On each side of a pipette's battery cover is a round charging contact that also serves as the latch's release button. This part carries the contact, pushes it outward and leads about 90 mA to the pack. Lengths are from the contact's axis, depths from the cover's centre plane, in mm.
- Cover: a flat cheek at depth 12.9, from 12.3 to 17.3 headward, has two 1.6 holes 14.4 headward, 3.8 apart. A stop 4 to 5.4 tipward limits outward movement at depth 14.6.
- Contact: a brass ring, 6 outside and 5 inside, is soldered on at depth 14.6. The button's 4.9 stud passes through both.
- Pack: a solder tab, 3 wide, arrives 14.3 headward and 3.7 to one side of the axis.
- Motion: 1.4 inward; 1.5 N at rest, 7.9 N fully squeezed.
- Two per pipette, 10,000 a year.

Spring, bracket and conductor can be one strip: 301 stainless spring steel, 0.3 mm thick, stamped and bent.

The foot lies on the cheek with two 1.6 mm rivet holes. A slope of about 35° then steps the fitted leaf out by 1.4 mm, to the depth of the contact. The leaf runs 5.4 mm past the contact's axis to rest on the stop.

It is 7.4 mm wide. That brings its edge to the pack's tab and leaves 1.1 mm on each side of the 5.2 mm hole for the stud.

Bending is greatest at the root, 12.2 mm from the contact. The section modulus there is 7.4 x 0.3² / 6 = 0.111 mm³, so 7.9 N gives 7.9 x 12.2 / 0.111 = 870 MPa. That calls for full-hard strip, which cracks in tight bends, so the inside radii are 1.2 mm, four times the thickness.

With both bends at 35°, the leaf would only just touch the stop: it would give no force at rest, where 1.5 N is needed, and 6.4 N instead of 7.9 N fully squeezed. Its rate is (7.9 - 1.5) / 1.4 = 4.6 N/mm, so before fitting it stands 1.5 / 4.6 = 0.33 mm further out at the contact. The bend at the foot is therefore 36.55°, and the other 35°: the leaf leans out by 1.55°, and 12.2 x tan 1.55° = 0.33 mm. Its tip is pressed in by about 0.5 mm to pass behind the stop when the leaf is fitted.

The strip is gilt over nickel, as ordinary solder does not take on bare stainless steel.

The model, in FreeCAD:

```python
"""Contact spring. A Z-shaped leaf, in its free shape before fitting: its foot lies on z = 0 and the slope begins at x = 0."""

import math
import FreeCAD as App
import Part
from FreeCAD import Vector

CONTACT_X = 27
STUD_D = 5
CHEEK_Z = 12.9
LATCH_Z = 14.3
LEAF_T = 0.3
LEAF_W = 7.4
LEAF_ROOT = 14.8
LEAF_STEP, LEAF_BEND, LEAF_R, LEAF_FOOT, LEAF_TIP, LEAF_EYE = LATCH_Z - CHEEK_Z, 35, 1.2, 4, 5.4, STUD_D + 0.2
LEAF_SET = 1.55  # degrees more in the bend at the foot, for the force at rest
RIVET_HOLE = 1.6
RIVETS = [(-2.2, -1.9), (-2.2, 1.9)]


def pins(places, d, z0, z1):
    """Round pins of diameter d from z0 up to z1."""
    return [Part.makeCylinder(d / 2, z1 - z0, Vector(x, y, z0)) for x, y in places]


def sprung(x, z):
    """Where a point of the fitted leaf stands before fitting: turned outward about the root."""
    lean = math.radians(LEAF_SET)
    return x * math.cos(lean) - z * math.sin(lean), x * math.sin(lean) + z * math.cos(lean)


run = LEAF_STEP / math.tan(math.radians(LEAF_BEND))
eye, t = CONTACT_X - LEAF_ROOT, LEAF_T
lap, root_lap = (t * math.tan(math.radians(bend / 2)) for bend in (LEAF_BEND, LEAF_BEND + LEAF_SET))

leaf = [sprung(x, z) for x, z in ((run, LEAF_STEP), (eye + LEAF_TIP, LEAF_STEP), (eye + LEAF_TIP, LEAF_STEP + t), (run - lap, LEAF_STEP + t))]
side = [(-LEAF_FOOT, 0), (0, 0), *leaf, (-root_lap, t), (-LEAF_FOOT, t)]
outline = Part.makePolygon([Vector(x, -LEAF_W / 2, z) for x, z in side + side[:1]])
part = Part.Face(outline).extrude(Vector(0, LEAF_W, 0))

for (x, z), r in ((side[1], LEAF_R + t), (side[6], LEAF_R), (side[2], LEAF_R), (side[5], LEAF_R + t)):
    bend = [e for e in part.Edges if e.CenterOfMass.distanceToPoint(Vector(x, 0, z)) < 0.001]
    part = part.makeFillet(r, bend)

part = part.cut(pins(RIVETS, RIVET_HOLE, 0, t) + pins([(sprung(eye, LEAF_STEP)[0], 0)], LEAF_EYE, 0, 10))

result = part
Part.show(result)
```
